- Keeps dust and splashes from creeping between a cast handle housing and the painted steel door it is screwed to.
- Sits in a groove in the housing's back: 1 mm deep, 2.2 mm wide, running round a rectangle of 32.4 x 147.4 mm outside, corner radius 2.3 mm.
- The groove's lips come to rest on the flat door, so the groove's depth is all the height left when fitted.
- Must stay in place while the housing is handled and put in the door from the front.
- Indoors, for the life of the cabinet; no pressure and no movement.
- 50,000 a year.

With the lips on the door, the seal always ends up 1 mm high. Foam of 1.5 mm is then squeezed by 0.5 / 1.5 = 33%, and the housing still seats firmly on the door.

I choose closed-cell EPDM, which doesn't soak up splashes. A self-adhesive back holds it in the groove during fitting.

The band is 2 mm wide, with 0.1 mm of play on each side so that it drops in without wrinkling. That gives 32.2 x 147.2 mm outside. It is one closed ring, so there is no joint to leak, and a steel-rule die cuts it from sheet in one stroke.

The part in FreeCAD (millimetres):

```python
"""Gasket."""

import FreeCAD as App
import Part
from FreeCAD import Vector

PLAY = 0.2
DISH_W = 34
DISH_TOP = 48
DISH_BOTTOM = -101
END_R = 2.2
GASKET_T = 1.5
GASKET_W = 2
LIP = 0.8


def gasket_edges():
    """Width, length and corner radius of the gasket's outside and inside."""
    insets = (LIP + PLAY / 2, END_R), (LIP + PLAY / 2 + GASKET_W, 0.8)
    return [(DISH_W - 2 * inset, DISH_TOP - DISH_BOTTOM - 2 * inset, radius) for inset, radius in insets]


def rounded_block(width, length, radius):
    block = Part.makeBox(width, length, GASKET_T, Vector(-width / 2, -length / 2, 0))
    upright = [e for e in block.Edges if abs(e.tangentAt(e.FirstParameter).z) > 0.99]
    return block.makeFillet(radius, upright)


outside, inside = gasket_edges()
result = rounded_block(*outside).cut(rounded_block(*inside))
Part.show(result)
```
